The legs of a walking robot swing sideways about a fore-and-aft axis at each hip. The controller keeps to 20 degrees each way, but after a fault the leg would run into its own drive. A mechanical stop is needed, two a year.

Datum: the roll axis.

- The moving carrier has a flat top, 34 mm wide, centred, 17 mm above the axis.
- It must be halted between 22 and 28 degrees, in both directions.
- Two fixed M4 rods run parallel to the axis: one 24 mm outward and 36 mm up, the other 28 mm inward and 47 mm up. Spacers on them can hold a part at any position along their length.
- The drive can push with 5.3 N m.
- Keep below 62 mm above the axis.
- The left and right hips are mirror images.

The two rods can hold a plate directly above the carrier, so the stop is one flat piece of 2 mm 5052, cut by laser. Its lower edge has two slopes of 24 degrees that meet above the axis. At that angle the carrier's top lies flat on a slope, over about 7.6 mm, instead of striking with a corner. The middle of that contact is 13 mm from the axis line, so 5.3 N m gives about 400 N, or 26 MPa on the edge.

The rods take the blow. Their holes are 4.1 mm, a close fit drilled in a jig, so the plate can't shift and change the angle. At least 3.7 mm of metal surrounds them.

The inner slope ends 12 mm out, past the contact, and the edge then rises more steeply to the higher rod. Turned over, the plate fits the other hip.

The model, in OpenSCAD:

```openscad
// Roll stop, about the roll axis, which is z; x is outward and y is up. Past the controller's range the carrier's top lands flat on one of its slopes, and the hip's rods take the blow.

$fn = 96;

SHEET = 2;
LOW_INNER = [-28, 47];
LOW_OUTER = [24, 36];
STOP_ANGLE = 24;
STOP_EAR = 6;
STOP_SLOPE_X = 12;
STOP_HOLE = 4.1;
YOKE_TOP = 17;
STOP_FILLET = 4;
eps = 0.1;

tip = YOKE_TOP / cos(STOP_ANGLE);
slope = tan(STOP_ANGLE);
rods = [LOW_OUTER, LOW_INNER];
outer = LOW_OUTER.x + STOP_EAR;
inner = LOW_INNER.x - STOP_EAR;

module outline() {
    offset(r = STOP_FILLET)
        offset(delta = -STOP_FILLET)
            polygon([
                [0, tip],
                [outer, tip + outer * slope],
                [outer, LOW_OUTER.y + STOP_EAR],
                [inner, LOW_INNER.y + STOP_EAR + 1],
                [inner, LOW_INNER.y - STOP_EAR / 2],
                [-STOP_SLOPE_X, tip + STOP_SLOPE_X * slope]
            ]);
}

// Holes square to the sheet, right through.
module drill(diameter, points) {
    for (p = points)
        translate([p.x, p.y, -eps])
            cylinder(d = diameter, h = SHEET + 2 * eps);
}

difference() {
    linear_extrude(height = SHEET)
        outline();
    drill(STOP_HOLE, rods);
}
```
